If the lift's upper limit fails, the lower frame runs up against four rubber-tipped rods. This part holds one rod under the upper frame.

The rod is steel, 22 mm in diameter and 136 mm long, and hangs straight down on the centreline of a box beam. The beam is 60 mm wide with 2.5 mm walls and 5 mm outer corner radii. Two M6 threads are ready in its underside, 58 mm apart along the beam, with the rod midway between them. The rod pushes up with 2 kN at worst, and the thin wall above it mustn't dent. Rod and holder should come off as one piece from below, with a hex key. Damp air; 80 a year.

The push goes upward into the beam, so the screws only hold the part's weight and the plate's job is to spread 2 kN over a 2.5 mm wall. I use a flat S235 plate, 46 x 80 x 6 mm, laser cut, with the rod welded to its middle and both zinc plated together.

The width of 46 mm stays on the 50 mm flat between the beam's corner radii, yet reaches to 7 mm from the beam's sides, where the wall is stiff.

The two 6.6 mm holes are 58 mm apart. From the rod's surface to a screw's centre is 18 mm, which leaves 13 mm beside a 10 mm screw head for the weld and the key. The 80 mm length leaves 11 mm beyond each hole's centre. The corners have a 5 mm radius.

The part in CadQuery (millimetres):

```python
"""Buffer flange."""

import cadquery as cq

CLEAR = {3: 3.4, 4: 4.5, 5: 5.5, 6: 6.6, 8: 9, 10: 11, 12: 13.5}
BUFFER_FLANGE_T = 6
BUFFER_SCREWS = 58
BOTH = (-1, 1)  # left and right, or near and far

result = (
    cq.Workplane("XY")
    .rect(46, 80)
    .extrude(BUFFER_FLANGE_T)
    .edges("|Z")
    .fillet(5)
    .faces(">Z")
    .workplane(origin=(0, 0, BUFFER_FLANGE_T))
    .pushPoints([(0, s * BUFFER_SCREWS / 2) for s in BOTH])
    .hole(CLEAR[6])
)
```
